Design one jaw of a two-jaw gripper for a child's wooden arm; the same piece, turned over, serves the other side. Take its 4 mm pivot pin as origin. The drive link's 4 mm pin enters it 14 mm forward and 26 mm outward. A pad plate, 3 mm thick and 30 mm wide, stands across its tip with its back 7 mm outward and its middle 91 mm forward; the plate has a slot of 11.1 x 3.1 mm there. The other jaw's pivot lies 19 mm inward. From the position where the pads are parallel, the jaw turns 6° in and 37° out. Its pad presses with 0.9 N, or about 4 N if forced. Make 40,000 a year.

The three interfaces nearly draw the jaw: an eye at the pivot, an eye at the drive pin, and a flat seat at the tip. I join them with one bowed arm of routed 3 mm plywood, flat on both faces so that it works either way up.

Both eyes have a 7 mm radius. With pivots 19 mm apart, that leaves 5 mm between the two jaws. Both holes are 4.3 mm, since the jaw turns on both pins.

The arm bows outward, which leaves an open throat behind the pads. Halfway along it is about 12 mm deep. A forced grip bends it there with 4 N x 41 mm = 164 N mm, under 3 MPa. Four rounded teeth line the throat.

At the tip, a 30 mm flat backs the pad plate over its full width. An 11 mm tab, 2.9 mm long, goes through the plate's slot and stops just short of its face, so the pad lies flat over it.

CAD program (CadQuery, mm):

```python
"""Jaw."""

import math
import cadquery as cq

PLY = 3
RELIEF = 0.8
LEAD = 0.3  # lead-in on dowels and at the mouths of their holes
TAB_R = 0.6  # lead-in on the corners of tabs
DOWEL = 4
GLUED, RUNNING = 0.1, 0.3  # a hole over its pin
EYE = "eye"  # marks a row of an outline that runs round a pin
JAW_PIN_AT, JAW_EYE = (-14, 26), 7
JAW_BACK = [(-52, 38, 62), (-79, 21, 40), (-106, 13, 1.5)]
THROAT_R = 56
JAW_THROAT = [(-73, 13, 5), (-47, 30, THROAT_R), (-14, 17, 12)]
TEETH, TOOTH_PITCH, TOOTH_R = 4, 14, 2
PAD_X, PAD_Y = -91, 7  # middle of the pad plate's back; the pads have no toe-in at this opening, so that they lie flat on a load
PAD_W = 30
PAD_TAB = 11


def phase(z):
    """The angle of a complex number."""
    return math.atan2(z.imag, z.real)


def rect(r, angle):
    """The complex number of a length and an angle."""
    return complex(r * math.cos(angle), r * math.sin(angle))


def outline(rows):
    """A closed wire from rows taken anticlockwise: (x, y) a corner, (x, y, r) a rounded corner, (x, y, r, EYE) a round end about that point."""
    spots = [complex(*row[:2]) for row in rows]
    eyes = [row[2] if EYE in row else 0 for row in rows]
    sides = []
    for a, ra, b, rb in zip(spots, eyes, spots[1:] + spots[:1], eyes[1:] + eyes[:1]):
        way = rect(1, phase(b - a) - math.asin((rb - ra) / abs(b - a)))
        sides.append((a - 1j * way * ra, b - 1j * way * rb, way))
    bends = []
    for row, spot, eye, (_, come, way_in), (go, _, way_out) in zip(rows, spots, eyes, sides[-1:] + sides[:-1], sides):
        turn = phase(way_out / way_in)
        if eye:
            bend = [come, spot + (come - spot) * rect(1, turn % math.tau / 2), go]
        elif len(row) == 3:
            run = row[2] * math.tan(abs(turn) / 2)
            centre = spot - way_in * run + 1j * way_in * math.copysign(row[2], turn)
            bend = [spot - way_in * run, centre + rect(row[2], phase(spot - centre)), spot + way_out * run]
        else:
            bend = [spot]
        bends.append([(p.real, p.imag) for p in bend])
    wire = cq.Workplane("XY").moveTo(*bends[0][-1])
    for bend in bends[1:] + bends[:1]:
        wire = wire.lineTo(*bend[0])
        if len(bend) == 3:
            wire = wire.threePointArc(*bend[1:])
    return wire.close()


half = PAD_TAB / 2
seat = [(-PAD_W / 2, 0), (-half, 0), (-half, -PLY + GLUED, TAB_R), (half, -PLY + GLUED, TAB_R), (half, 0), (PAD_W / 2, 0)]
seat = [(PAD_X + x, PAD_Y + y, *radius) for x, y, *radius in seat]
jaw = outline([(0, 0, JAW_EYE, EYE), (*JAW_PIN_AT, JAW_EYE, EYE), *JAW_BACK, *seat, *JAW_THROAT]).extrude(PLY)

# teeth along the throat, blended into it
throat = jaw.edges("<Z and %CIRCLE").filter(lambda e: math.isclose(e.radius(), THROAT_R, abs_tol=1e-6)).val()
teeth = [throat.positionAt(0.5 + (k - (TEETH - 1) / 2) * TOOTH_PITCH / throat.Length()) for k in range(TEETH)]
jaw = jaw.union(
    cq.Workplane("XY")
    .pushPoints([cq.Location(tooth, cq.Vector(0, 0, 1), 90) for tooth in teeth])
    .circle(TOOTH_R)
    .extrude(PLY)
)
jaw = (
    jaw.edges("|Z")
    .filter(lambda e: any(math.hypot(e.Center().x - t.x, e.Center().y - t.y) < TOOTH_R + 0.1 for t in teeth))
    .fillet(1.5)
)

# reliefs in the inside corners beside the tab
off = 0.95 * RELIEF / math.sqrt(2)
jaw = jaw.cut(
    cq.Workplane("XY")
    .pushPoints([(PAD_X - half - off, PAD_Y - off), (PAD_X + half + off, PAD_Y - off)])
    .circle(RELIEF)
    .extrude(PLY)
)

# pin holes, with their lead-in
hole = DOWEL + RUNNING
result = (
    jaw.faces(">Z")
    .workplane(origin=(0, 0, PLY))
    .pushPoints([(0, 0), JAW_PIN_AT])
    .cskHole(hole, hole + 2 * LEAD, 90)
)
```
